One plate carries all the electronics of a small electric vehicle above its battery, inside a box 224 mm square with 37 mm inside corners. Positions in mm from the box's centre.

- Supports: four posts with M4 threads at (±85, ±84).
- Two motor drivers: M3 at (±39, ±51) and (±83, ±51).
- Circuit boards on M3 spacers: (±26.5, 70.5), (±26.5, −48.5), (±65.5, −62.5), (±65.5, −101.5) and (±93, ±65).
- A braking resistor is screwed flat to the plate at (−22, 14), M3. It may receive up to 99 J in one stop.
- The plate lifts straight out, with everything on it, past cable glands in the middle of both x walls and a switch at x 20, reaching 26 mm in from the outside of the +y wall, which is 3 mm thick. Battery leads rise at x −54, y 92.
- Five a year.

Heat and threads decide this plate. Aluminium 6061, 4.76 mm thick, gives each M3 screw about nine turns of thread, so the 21 tapped holes need no nuts underneath, where the battery lies. The plate weighs about 0.5 kg. Even if all 99 J of a stop went into it, it would warm by only 0.2 °C, so it serves as the resistor's heat sink.

It is 216 mm square with 34 mm corners, 4 mm clear of each wall. Three notches let it lift out. Those on the x sides are 70 mm wide and 18 mm deep, for the glands. The one on the +y side is 130 mm wide and 28 mm deep; it clears the switch and gives the battery leads their way up.

The outline and the four holes for the posts are laser-cut. The M3 holes are then drilled in a jig and tapped.

The part in OpenSCAD (millimetres):

```openscad
// Tray.

$fn = 96;

CORNERS = [[-1, -1], [-1, 1], [1, 1], [1, -1]];  // front left, front right, rear right, rear left
SHEET_CORNER = 5;
CLEARANCE = 4.5;  // M4
TRAY_POSTS = [170, 168];
TRAY = [216, 216, 4.76];
TRAY_CORNER = 34;
TRAY_NOTCHES = [[0, 70, 18], [90, 130, 28], [180, 70, 18]];  // side, width, depth; the tray lifts out past glands and panel parts
DRIVER_X = 61;
DRIVER_HOLES = [44, 102];
POWER_HOLES = [53, 119];
POWER_Y = 11;
RESISTOR_AT = [-22, 14];
CONTROL_HOLES = [131, 39];
CONTROL_Y = -82;
LIGHT_HOLES = [186, 130];

// The four corners of a hole pattern.
function grid(spacing, x = 0, y = 0) =
    [for (s = CORNERS) [x + s[0] * spacing[0] / 2, y + s[1] * spacing[1] / 2]];

DRIVER_SCREWS = concat(grid(DRIVER_HOLES, x = -DRIVER_X), grid(DRIVER_HOLES, x = DRIVER_X));
BOARD_SCREWS = concat(grid(POWER_HOLES, y = POWER_Y), grid(CONTROL_HOLES, y = CONTROL_Y));
TRAY_TAPS = concat(DRIVER_SCREWS, BOARD_SCREWS, grid(LIGHT_HOLES), [RESISTOR_AT]);

module rounded_rectangle(width, height, radius) {
    offset(r = radius)
        square([width - 2 * radius, height - 2 * radius], center = true);
}

module holes(points, diameter) {
    for (point = points)
        translate(point)
            circle(d = diameter);
}

linear_extrude(height = TRAY[2])
    difference() {
        rounded_rectangle(TRAY[0], TRAY[1], TRAY_CORNER);
        for (notch = TRAY_NOTCHES)
            rotate(notch[0])
                translate([TRAY[0] / 2, 0])
                    rounded_rectangle(2 * notch[2], notch[1], SHEET_CORNER);
        holes(grid(TRAY_POSTS), CLEARANCE);
        holes(TRAY_TAPS, 3);
    }
```
